By turning this plug, an operator pushes grease from a small brass cup into the worm gear of a textile cutter, and takes it out to refill the cup. Measured from the rim inward, the cup is threaded M8 x 0.75 for 6.8 mm, then runs on at 7.3 mm bore to a floor at 8 mm with a 2 mm outlet; its outside is 11 mm. Fingers only, often greasy; 500 a year.

The thread is the piston here. Each turn drives the plug in by 0.75 mm and displaces about 0.75 x 42 = 31 mm³ of grease, a small and repeatable dose.

The plug's threaded end is 6 mm long. Screwed home, it stops on the cup's rim with 2 mm left above the floor, so it never closes the outlet. A 1.3 mm relief under the head lets it seat fully.

Greasy fingers need grip, so the head is 12 mm across, a little wider than the cup, 3.5 mm high and knurled. I choose acetal: it runs smoothly in a brass thread, bears grease and can't gall. At 500 a year I turn it from bar, as a mould, split along the thread's axis, would be idle nearly all the time.

The model, in FreeCAD:

```python
"""Greaser cap. z points out of the cup, whose rim is at z = 9; the plug is drawn two turns, or 1.5 mm, short of home."""

import FreeCAD as App
import Part
from FreeCAD import Vector

RELIEF = {0.5: 1.3, 0.7: 1.3, 0.75: 1.3, 0.8: 1.5, 1: 2}  # width of a thread's relief, by pitch
FINE = 0.75
PLUG_D = 8
PLUG_Z = (4.5, 10.5)


def stud(d, tip, shoulder, pitch):
    """A thread from its chamfered tip up to a relief under the shoulder."""
    profile = Part.makePolygon([
        Vector(0, 0, tip),
        Vector(d / 2 - 0.6 * pitch, 0, tip),
        Vector(d / 2, 0, tip + 0.6 * pitch),
        Vector(d / 2, 0, shoulder - RELIEF[pitch]),
        Vector(d / 2 - 0.75 * pitch, 0, shoulder - RELIEF[pitch]),
        Vector(d / 2 - 0.75 * pitch, 0, shoulder),
        Vector(0, 0, shoulder),
        Vector(0, 0, tip),
    ])
    return Part.Face(profile).revolve(Vector(0, 0, 0), Vector(0, 0, 1), 360)


head = Part.makeCylinder(12 / 2, 3.5, Vector(0, 0, PLUG_Z[1]))  # knurled
top_edges = [e for e in head.Edges if e.BoundBox.ZMin > PLUG_Z[1] + 3]
head = head.makeChamfer(0.5, top_edges)

result = stud(PLUG_D, *PLUG_Z, FINE).fuse(head).removeSplitter()
Part.show(result)
```
